Spray must not bridge the three live pins of a drone motor's plug, so each pin needs its own seal against the socket, without a force that pushes the two apart. The pins stand on a 7.2 mm circle at 120 degrees in a round mouth of 14 mm; from the mouth's floor each has a groove 3.6 mm in diameter and 3.5 mm long, below a pin of 4.5 mm, and the socket's 5.2 mm bores slide over these grooves. A key 2 mm wide and 1.2 mm high runs down the mouth's wall opposite one pin, the plug is opened and closed in the field, and 40,000 seals are needed a year.

A flat gasket would have to be squeezed along the axis and would push the socket out. I seal radially instead.

Each pin gets a collar 4.5 mm across and 3.5 mm long, which fills its groove and, stretched over it, stands less than 0.1 mm proud of the pin. At 2.25 mm from the floor, a bead of 5.5 mm meets the socket's 5.2 mm bore. Stretched over the groove, the rubber there is about 1.0 mm thick in a space of 0.8 mm, a squeeze of about 20%. Beside the bead the collar, stretched to about 4.65 mm, leaves 0.27 mm to the bore, where the rubber can bulge.

A 1 mm mat joins the collars, so one piece is fitted instead of three. It is 13.6 mm across and notched for the key. The holes are 3.4 mm, which makes the collars grip. Silicone is soft enough to snap over the pins and to strip its beads out of the mould, which parts under the mat to keep flash off them.

The model, in build123d:

```python
"""Plug seal. A mat on the shell's floor with a beaded collar round each pin; it seals each phase by itself, and doesn't push the socket out."""

from build123d import *

UP = (Align.CENTER, Align.CENTER, Align.MIN)
MOUTH_D = 14
PLUG_KEY_W, PLUG_KEY_H = 2, 1.2  # from the mouth to the floor: it clocks the socket before the pins meet it
CONTACT_PCD = 7.2
GROOVE_D = 3.6
SLIP = 0.1
SEAL_D, SEAL_T, SEAL_L, SEAL_GRIP, SEAL_COLLAR, BEAD_D, BEAD_R = 13.6, 1, 3.5, 0.2, 4.5, 5.5, 0.5

with BuildPart() as seal:
    Cylinder(SEAL_D / 2, SEAL_T, align=UP)
    with Locations((PLUG_KEY_H + SLIP - MOUTH_D / 2, 0)):  # room for the key
        Box(2 * PLUG_KEY_H, PLUG_KEY_W + 2 * SLIP, SEAL_T, align=(Align.MAX, Align.CENTER, Align.MIN), mode=Mode.SUBTRACT)
    with PolarLocations(CONTACT_PCD / 2, 3):
        Cylinder(SEAL_COLLAR / 2, SEAL_L, align=UP)
        with Locations((0, 0, (SEAL_T + SEAL_L) / 2)):
            Torus(BEAD_D / 2 - BEAD_R, BEAD_R)
        Hole((GROOVE_D - SEAL_GRIP) / 2)

result = seal.part
```
